A laser range finder has to look straight down beside a drone's landing leg, shielded from rain and sun. Its face plate is 54 x 69 mm, with two 2.2 mm tapping screws 59 mm apart, and a body of 22 x 42 x 16 mm behind it. Taking the plate's centre as datum, the 18 mm leg's axis passes 72 mm outboard at plate height and leans inward 28 degrees as it rises; the leg has a screw pilot on its outer side 112 mm up and an 8 mm lead hole on its inner side 65 mm up. A cargo box slides past with its upright side 47 mm from the datum, at 30 degrees to the leg's plane, and landings shake the 24 g finder at about 11 g; 20 housings are needed a year.

The finder must hang level from a sloping tube, so the housing is a hood joined to a slanted sleeve. At 20 a year such a shape is printed, in ASA for the sun, standing on its mouth with support under the sleeve.

The sleeve is 110 mm long with an 18.2 mm bore and a 1.5 mm wall. Its length keeps the finder pointing down, and one screw stops it turning or sliding. The housing itself weighs about 42 g, so with the finder the shaking load is 66 g x 11 g, about 7 N. Even 72 mm from the leg's axis this bends the sleeve at only about 1.2 MPa, so 1.5 mm walls do.

The hood keeps the plate's outline for 20 mm, then tapers into the sleeve, with a 3 mm web below. Its 3.5 mm corners leave about 5 mm to the passing box. A 9 mm opening meets the leg's lead hole, so the wires run inside. The hood's outer wall leans toward the leg, from 27 mm off the datum to 36 mm at 79 mm up, and so meets the sleeve about 4 mm below this opening. If it leaned to only 30 mm, it would meet the sleeve 2 mm above the opening's lower edge, and leave a slit up to 1 mm wide on each side of the web, where rain could enter. Two bosses inside take the plate's screws.

The part in CadQuery (millimetres):

```python
"""Range housing."""

import math
import cadquery as cq

ARM_Z, DIHEDRAL = 406, 4  # the arms' axes meet at this height and rise outward
PILOT_22 = 1.75
PLAY = 0.2  # on the diameter of printed seats
LEG_R = 246
LEG_SPLAY = 28
LEG_D = 18
RANGE_R, RANGE_Z = 375, 46
RANGE_ROWS = ((0, -27, 27, 69), (20, -27, 27, 69), (79, -3, 36, 16), (122, -2, 7, 12))  # height, from, to, width; the 36 brings the wires' opening wholly inside the hood
RANGE_SLEEVE = (284, 394)
RANGE_WIRE = 354
RANGE_SCREW = 300
RANGE_SCREWS = (-29.5, 29.5)


def arm_z(r):
    return ARM_Z + r * math.tan(math.radians(DIHEDRAL))


LEG = cq.Location((LEG_R, 0, arm_z(LEG_R)), (0, 180 - LEG_SPLAY, 0))
RANGE = cq.Location((RANGE_R, 0, RANGE_Z))


def range_body(rows, inset):
    sections = [
        cq.Sketch()
        .rect(outer - inner - 2 * inset, width - 2 * inset)
        .vertices()
        .fillet(3.5 - inset)
        .reset()
        .moved(cq.Location(((inner + outer) / 2, 0, z)))
        for z, inner, outer, width in rows
    ]
    return cq.Workplane("XY").placeSketch(*sections).loft(ruled=True)


leg = RANGE.inverse * LEG


def on_leg(down, turn=0):
    return cq.Workplane(cq.Plane(leg * cq.Location((0, 0, down), (0, turn, 0))))


top, bottom = ((leg * cq.Location((0, 0, down))).toTuple()[0] for down in RANGE_SLEEVE)
web = (  # web to the sleeve
    cq.Workplane("XZ")
    .polyline([(top[0], top[2]), (RANGE_ROWS[1][2] - 1, RANGE_ROWS[1][0]), (bottom[0], bottom[2])])
    .close()
    .extrude(1.5, both=True)
)
screw_blocks = (
    cq.Workplane("XY")
    .pushPoints([(0, math.copysign(abs(y) + 0.5, y)) for y in RANGE_SCREWS])
    .box(6, 7, RANGE_ROWS[1][0], centered=(True, True, False))
)
sleeve = on_leg(RANGE_SLEEVE[0]).circle(LEG_D / 2 + 1.6).extrude(RANGE_SLEEVE[1] - RANGE_SLEEVE[0])
bore = on_leg(RANGE_SLEEVE[0]).circle((LEG_D + PLAY) / 2).extrude(150, both=True)
wire_hole = on_leg(RANGE_WIRE, 90).circle(4.5).extrude(16)
screw_hole = on_leg(RANGE_SCREW, -90).circle(1.6).extrude(16)
pilots = cq.Workplane("XY").pushPoints([(0, y) for y in RANGE_SCREWS]).circle(PILOT_22 / 2).extrude(7)

result = (
    range_body(RANGE_ROWS, 0)
    .union(web)
    .cut(range_body(RANGE_ROWS[:3], 1.5))
    .union(screw_blocks)
    .union(sleeve)
    .cut(bore)
    .cut(wire_hole)
    .cut(screw_hole)
    .cut(pilots)
)
```
